- A tilt switch on a chamber's lid helps to cut RF power and gas when the lid opens. This part carries the switch and shields it from hands and tools.
- Datum: a point on the lid's flat top, with y along the switch.
- The switch measures 10 mm (x) by 26 mm (y) by 24 mm high and weighs 12 g. It hangs from its top face by two M3 threads at x = -7, y = ±8 mm. Its cable leaves at one end, along y.
- The lid is aluminium, 25 mm thick, and may be tapped 13 mm deep.
- A gas block has a face parallel to y, 26 mm from the datum on the -x side. A plastic cheek on this block, 33 mm high, points a corner at the guard's +y end; the corner stands at x = 11, y = 17 mm.
- The lid swings through 75°, and the switch must keep its angle to it. Loads are knocks only.
- Clean room air, on a warm lid.
- One per chamber, 200 a year.

A short length of square tube already has what the switch needs: a roof to hang from, two side walls against knocks, and open ends for fitting and for the cable. The guard is sawn from 6061-T6 tube, 44.45 mm square with 3 mm walls, and drilled.

- **Length:** 30 mm covers the 26 mm switch with 2 mm to spare at each end. The +y end stops 2 mm short of the cheek's corner, so the guard can't grow that way.
- **Width:** half of 44.45 mm leaves nearly 4 mm to the gas block.
- **Switch holes:** two 3.4 mm holes in the roof, 7 mm off the middle. The switch then hangs about 14 mm above the tube's floor.
- **Mounting:** two M4 x 55 screws pass through roof and floor and enter the lid by 10.5 mm. They stand 15 mm either side of the middle, only 4 mm from the inner faces of the side walls. The walls therefore take the clamping force, and the roof hardly bows. The nearer screw passes the switch with 1 mm to spare.

The part in FreeCAD (millimetres):

```python
"""Switch guard."""

import FreeCAD as App
import Part
from FreeCAD import Vector

Z = Vector(0, 0, 1)
GUARD = 44.45
GUARD_WALL = 3
GUARD_L = 30
GUARD_SCREWS, INTERLOCK_SCREWS = [(15, -8), (-15, 9)], [(-7, -8), (-7, 8)]
CLEARANCE = {3: 3.4, 4: 4.5, 5: 5.5, 6: 6.6, 8: 9, 10: 11}


def clear(thread, places, way, depth):
    """Clearance holes."""
    return [Part.makeCylinder(CLEARANCE[thread] / 2, depth, Vector(*at), way) for at in places]


def square_tube(length, size, wall, r):
    """A square tube along y, standing on z = 0, with its outer edges rounded."""
    outer = Part.makeBox(size, length, size, Vector(-size / 2, -length / 2, 0))
    outer = outer.makeFillet(r, [e for e in outer.Edges if e.BoundBox.YLength > length / 2])
    bore = size - 2 * wall
    return outer.cut(Part.makeBox(bore, length, bore, Vector(-bore / 2, -length / 2, wall)))


def make_switch_guard():
    guard = square_tube(GUARD_L, GUARD, GUARD_WALL, 1)
    holes = clear(4, [(x, y, 0) for x, y in GUARD_SCREWS], Z, GUARD)
    holes += clear(3, [(x, y, GUARD) for x, y in INTERLOCK_SCREWS], -Z, GUARD_WALL)
    return guard.cut(holes)


result = make_switch_guard()
Part.show(result)
```
